A classroom robot reads colour cards ahead of it. This part holds the colour sensor out in front of the chassis. Datum: the chassis' vertical front face, y 0, at the middle hole of a column of three 4 mm holes, 8 mm apart.

- The sensor's circuit board is 1.6 thick. Its back must lie at y 48, parallel to the chassis face.
- The board has two 4 mm holes, straight ahead of the chassis column's top and bottom holes.

The sensor weighs only a few grams, but the part sits at a front corner and gets bumped. Pupils also want to hang their own pieces on it; these have 4 mm holes at 8 mm pitch. No edge may cut. Quantity: 5,000 a year.

Two parallel faces 48 mm apart, joined at one side, make a channel. Pierced and blanked from 1.5 mm aluminium 5052-H32, it needs only two bends; this alloy bends well at an inner radius of 1.5.

The channel is 24 long, enough for three holes at 8 mm pitch. Its flanges are 13 deep with the holes 8 from the web's outer face. That leaves 3 mm from a hole to the free edge and 3 mm to the start of the bend, so the holes stay round when the flanges are folded. The same row serves chassis and sensor, which puts the board straight ahead of its column.

The web has fifteen holes, three by five, with the first row 8 from each flange's outer face. Pupils' pieces therefore meet the same grid here as on the chassis. The flanges' free corners have a 3.9 radius, and tumbling takes off the burrs.

The part in CadQuery (millimetres):

```python
"""Outrigger. x is up and y points ahead; the brief's datum, the middle hole at the chassis face, is at (0, -24, 8) here."""

import cadquery as cq

PITCH, HOLE = 8, 4
SHEET, BEND_R = 1.5, 1.5
CORNER_R = 3.9
LEG = 13                                   # a flange with one row of holes, from the outer face
OUTRIGGER = (3, 5)


def channel(length, width, leg, columns):
    """A C section along x with its web on z = 0, and holes in both flanges."""
    inside = (
        cq.Workplane("XY", origin=(0, 0, SHEET))
        .box(length, width - 2 * SHEET, leg - SHEET, centered=(True, True, False))
        .edges("|X and <Z")
        .fillet(BEND_R)
    )
    flange_holes = (
        cq.Workplane("XZ", origin=(0, 0, PITCH))
        .rarray(PITCH, PITCH, columns, 1)
        .circle(HOLE / 2)
        .extrude(width, both=True)
    )
    return (
        cq.Workplane("XY")
        .box(length, width, leg, centered=(True, True, False))
        .edges("|X and <Z")
        .fillet(BEND_R + SHEET)
        .cut(inside)
        .edges("|Y and >Z")
        .fillet(CORNER_R)
        .cut(flange_holes)
    )


along, across = OUTRIGGER
web_holes = (
    cq.Workplane("XY")
    .rarray(PITCH, PITCH, along, across)
    .circle(HOLE / 2)
    .extrude(SHEET, both=True)
)

result = channel(along * PITCH, (across + 1) * PITCH, LEG, along).cut(web_holes)
```
